Please design the release that holds a toy arm folded until a fingertip pushes it outward.

Datum: its pivot, X forward, Y outward, Z from the arm's mid-plane.
- Shoulder: two ears, Z 2.4 to 4.4 on each side, with Ø3.3 bores; they end at X 7. Two Ø2 stop pins between them, at (5, −3.6) and (−1.1, 7.5).
- Catch on the elbow: a post through the mid-plane, from 7.5 to 12.3 mm out along a bearing of 53°. Across that line it spans 2.6 mm on the clockwise side and 0.7 on the other. The elbow pulls its far face outward with up to 49 N.
- A spring leaf presses toward −Y at (13, −0.6) with about 1 N.

The ears belong to two halves that close over the button. The finger comes from −Y, ahead of the ears. It gets wet, and we need 100,000 a year.

This is a small two-armed lever: a hook on one arm, a finger pad on the other. ABS is enough, and its pins are moulded on, so the closing ears hold it without a screw.

- **Hook:** its face stands 12.5 mm out, 0.2 mm beyond the catch, and overlaps it by 1.2 mm. The pull passes almost through the pivot, so it can't open the latch. 49 N puts about 25 MPa in the 2.7 × 4.2 mm arm. The beak's sloped back lets the catch ride in again.
- **Travel:** the two stops allow 8°. That lifts the beak by 1.7 mm, past the 1.2 mm overlap.
- **Pad:** a 14.4 mm disc, 16 mm ahead of the pivot, with a dish for the fingertip. Behind it a neck takes the spring leaf.
- **Body:** 4.2 mm thick between ears 4.8 mm apart, on 3 mm pins.

It parts in its middle plane; one slide forms the dish.

The model, in CadQuery:

```python
"""Elbow button. Pushed outward, its hook leaves the elbow's catch."""

import cadquery as cq

FIT_DRAFT = 0.6  # ribs, bores and running faces
SMALL_PIN, EAR_Z = 3, 2.4  # pin and inner face of the latches' ears
LATCH_ANGLE = 53
ELBOW_HEAD = (16, -8)
CATCH_POST = (7.5, 12.3)


def cylinder_y(d, y0, y1, centre=(0, 0), edge=0):
    """A round bar along Y about (X, Z)."""
    bar = cq.Workplane("XZ", origin=(centre[0], y0, centre[1])).circle(d / 2).extrude(y0 - y1)
    return bar.faces("<Y").chamfer(edge) if edge else bar


def finger_dish():
    x, y = ELBOW_HEAD
    return (
        cq.Workplane("XY", origin=(x, 0, 0))
        .polyline([(0, y - 30), (5.6, y - 30), (5.6, y - 1.6), (4.6, y + 1.2), (0, y + 1.2)])
        .close()
        .revolve(360, (0, 0), (0, 1))
    )


x, y = ELBOW_HEAD
face = CATCH_POST[1] + 0.2
hook = (
    cq.Workplane("XY")
    .polyline([(0, 2.6), (0, -1), (6, 0.9), (face, 0.9), (face, -0.5), (face + 0.9, -0.5), (16.5, 3.6), (3, 3.6)])
    .close()
    .extrude(2.1, both=True)
    .rotate((0, 0, 0), (0, 0, 1), LATCH_ANGLE)
)
arm = (
    cq.Workplane("XY")
    .polyline([(0, -2.6), (x - 5, -2.6), (x - 5, y + 2), (x + 4, y + 2), (x + 4, -1.4), (x - 5, -0.4), (0, 1.2)])
    .close()
    .extrude(2.1, both=True)
)
hub = cq.Workplane("XY").circle(5.6 / 2).extrude(2.1, both=True)
pin = cq.Workplane("XY").cylinder(2 * (EAR_Z + 2), SMALL_PIN / 2).faces("|Z").chamfer(0.4)
head = (
    cq.Workplane("XY", origin=(x, y + 1.4, 0))
    .rect(16, 6)
    .extrude(8, both=True, taper=FIT_DRAFT)
    .intersect(cylinder_y(14.4, y + 5, y - 1.7, (x, 0), edge=0.8))
)

button = hub.union(hook).union(arm).union(pin).union(head).cut(finger_dish())

result = button
```
